Design the white arm of a small desk robot: one rigid piece with a bent elbow and an open hand, used on both sides. It is posed by hand at the shoulder and pulls out without tools.

- Datum: the shoulder axis where it meets the body's flat side wall.
- Socket: 11 mm across, 19 deep from the wall, flat floor, entry flared by 0.5; its diameter varies by about 0.1 mm between prints.
- It turns fully round, so nothing outside the socket may touch the wall.
- The table is 47 mm below the axis. Reach out from the wall: 40 mm at most.
- It stays at any angle under its own weight.
- Worst load: a 25 N thumb pushing the hand away from the wall, parallel to the axis and 40 mm from it.
- Room temperature, up to 35 °C; 200 a year, with no tooling.

The thumb makes 25 × 40 = 1,000 N·mm at the wall. A slim 6 mm peg would see about 47 MPa, more than the 45 I allow for printed PLA, so the sleeve enters the socket at its whole 10.8 mm.

Two prongs with pads standing 0.15 mm into the bore give the grip and absorb the printer's scatter. Between them a core, 5 mm thick at the slits' ends and wider at the tip, carries the bending.

Outside, a gentle curve and a tight elbow bring the hand back over the shoulder. The elbow stands 32.4 mm out, the fingertips sweep 42 mm, and the nearest finger clears the wall by 3 mm.

The arm prints flat in the plane of its bend, so layers run along sleeve, fingers and prongs; the peg's flats give support a footing. The elbow's inner radius is only 1.1 mm and sees an estimated 29 MPa, so the walls are six beads thick. Test it and the prongs first.

CAD program (FreeCAD, mm):

```python
"""Arm. Origin in the shoulder face, peg along -X; the arm bends toward +Y and lies flat in XY."""

import FreeCAD as App
import Part
from FreeCAD import Vector

BORE, PEG_L = 11, 19  # the shoulder's socket; peg's length
PRONG_L, PRONG_ROOT, PRONG_TIP = 10.5, 2.3, 1.4  # a prong's length and thicknesses
PLAY = 0.2  # off the peg's diameter
GRIP = 0.15  # each pad is drawn this far into the bore: so far its prong is bent when it sits
PAD_L, PAD_RAMP = 0.6, 2  # the pad's crest, and the ramp behind it
NOSE, NOSE_L = 0.6, 1  # lead-in of the pad, about 30 degrees
LEAD_IN = 0.5  # peg tips and socket entries
ROOT_R = 0.5  # the outline that cuts the peg's flats starts this far from the wall
PEG_FLAT, FLAT_R = 0.4, 2  # off the top and bottom of a peg as it prints, lying, so that support stands on a flat
SLIT = 0.6  # a limb's peg has its prongs on either side of a stiff core
ARM_D = BORE - PLAY
UPPER_R, UPPER_BEND = 59, 23
ELBOW_R, ELBOW_BEND = 6.5, 102
FOREARM_L = 16
WAIST_D, CUFF_D, CUFF_R = 10.6, 11.6, 0.6  # the sleeve narrows a little, and flares to its cuff
FINGER_D, FINGER_L, FINGER_R = 5.6, 15.8, 0.8
MIDDLE_D, MIDDLE_L, MIDDLE_R = 5.2, 12.4, 1.6
FINGER_SPREAD = 22
FINGER_ROOT = 1.5  # the fingers' axes meet this far inside the cuff
PALM_ROWS = ((0, 7.5, 6.6), (4, 8.5, 6.2), (8, 10.5, 5.4), (11.5, 10, 2))  # along the hand, width, thickness
X, Y, Z = Vector(1, 0, 0), Vector(0, 1, 0), Vector(0, 0, 1)


def padded_peg():
    """A peg before it is slit, from the origin along +Z, with its lead-in, pads toward Y and flats toward X."""
    r, end, rise = (BORE - PLAY) / 2, PEG_L, PLAY / 2 + GRIP
    crest = end - NOSE_L - PAD_L
    peg = Part.makeCylinder(r, end)
    peg = peg.makeChamfer(LEAD_IN, [e for e in peg.Edges if e.CenterOfMass.z > end - 0.01])
    # A pad has the peg's own radius, set off to its side, so that it bears at its middle
    for side in (-1, 1):
        y = -side * rise
        outline = [(0, crest - PAD_RAMP), (r - NOSE, crest - PAD_RAMP), (r, crest), (r, crest + PAD_L),
                   (r - NOSE, end), (0, end), (0, crest - PAD_RAMP)]
        profile = Part.Face(Part.makePolygon([Vector(x, y, z) for x, z in outline]))
        peg = peg.fuse(profile.revolve(Vector(0, y, 0), Z, 360)).removeSplitter()
    # The flats run out in a curve toward the root
    for side in (-1, 1):
        flat = Part.makeBox(2 * r, 2 * r, 2 * end, Vector(side * (2 * r - PEG_FLAT) - r, -r, ROOT_R))
        flat = flat.makeFillet(FLAT_R, [e for e in flat.Edges if e.BoundBox.YLength > r])
        peg = peg.cut(flat)
    return peg.removeSplitter()


def cored_peg():
    """The arm's peg: a stiff core, which widens to the tip and bears there in the bore, with a prong on either side of it."""
    peg, r = padded_peg(), (BORE - PLAY) / 2
    root, tip = r - PRONG_ROOT, r - PRONG_TIP
    fork = PEG_L - PRONG_L + SLIT / 2
    for side in (-1, 1):
        outline = [(root - SLIT, fork), (root, fork), (tip, PEG_L), (tip - SLIT, PEG_L), (root - SLIT, fork)]
        profile = Part.Face(Part.makePolygon([Vector(-BORE, side * y, z) for y, z in outline]))
        peg = peg.cut(profile.extrude(X * (2 * BORE)))
        peg = peg.cut(Part.makeCylinder(SLIT / 2, 2 * BORE, Vector(-BORE, side * (root - SLIT / 2), fork), X))
    return peg.removeSplitter()


def finger(diameter, length, tip_r):
    """A finger from the origin along +X, with a blunt tip."""
    part = Part.makeCylinder(diameter / 2, length, Vector(), X)
    part = part.makeFillet(tip_r, [e for e in part.Edges if e.CenterOfMass.x > length - 0.01])
    # Turn the seam to the side, away from where the fingers cross
    return part.rotated(Vector(), X, -90)


def slot(along, width, thickness):
    """A section of the palm, across X."""
    y, z = (width - thickness) / 2, thickness / 2
    a, b = Vector(along, -y, -z), Vector(along, y, -z)
    c, d = Vector(along, y, z), Vector(along, -y, z)
    return Part.Wire([
        Part.LineSegment(a, b).toShape(),
        Part.Arc(b, Vector(along, width / 2, 0), c).toShape(),
        Part.LineSegment(c, d).toShape(),
        Part.Arc(d, Vector(along, -width / 2, 0), a).toShape(),
    ])


def hand():
    """Two long fingers and a short middle one on a palm, from the wrist at the origin along +X."""
    outer, middle = finger(FINGER_D, FINGER_L, FINGER_R), finger(MIDDLE_D, MIDDLE_L, MIDDLE_R)
    part = Part.makeLoft([slot(*row) for row in PALM_ROWS], True, False, False, 8)
    part = part.fuse(middle).removeSplitter()
    for side in (-1, 1):
        part = part.fuse(outer.rotated(Vector(), Z, side * FINGER_SPREAD)).removeSplitter()
    return part


def sleeve():
    """The forearm from the elbow at the origin along +X, with its cuff rounded."""
    start, end = Vector(0, ARM_D / 2, 0), Vector(FOREARM_L, CUFF_D / 2, 0)
    lines = Part.makePolygon([start, Vector(0, 0, 0), Vector(FOREARM_L, 0, 0), end])
    waist = Part.Arc(end, Vector(FOREARM_L / 2, WAIST_D / 2, 0), start).toShape()
    part = Part.Face(Part.Wire(lines.Edges + [waist])).revolve(Vector(), X, 360)
    return part.makeFillet(CUFF_R, [e for e in part.Edges if e.CenterOfMass.x > FOREARM_L - 0.01])


pin, fingers = cored_peg(), hand()

# Frames at the ends of the two bends, with X along the arm
elbow = App.Placement(Vector(), App.Rotation(Z, UPPER_BEND), Vector(0, UPPER_R, 0))
forearm = elbow * App.Placement(Vector(), App.Rotation(Z, ELBOW_BEND), Vector(0, ELBOW_R, 0))
wrist = forearm * App.Placement(Vector(FOREARM_L - FINGER_ROOT, 0, 0), App.Rotation())

section = Part.Face(Part.Wire([Part.Circle(Vector(), X, ARM_D / 2).toShape()]))
arm = section.revolve(Vector(0, UPPER_R, 0), Z, UPPER_BEND)
arm = arm.fuse(section.revolve(Vector(0, ELBOW_R, 0), Z, ELBOW_BEND).transformed(elbow.toMatrix()))
arm = arm.fuse(sleeve().transformed(forearm.toMatrix()))
arm = arm.fuse(fingers.transformed(wrist.toMatrix()))
arm = arm.fuse(pin.rotated(Vector(), Y, -90))

result = arm.removeSplitter()
Part.show(result)
```
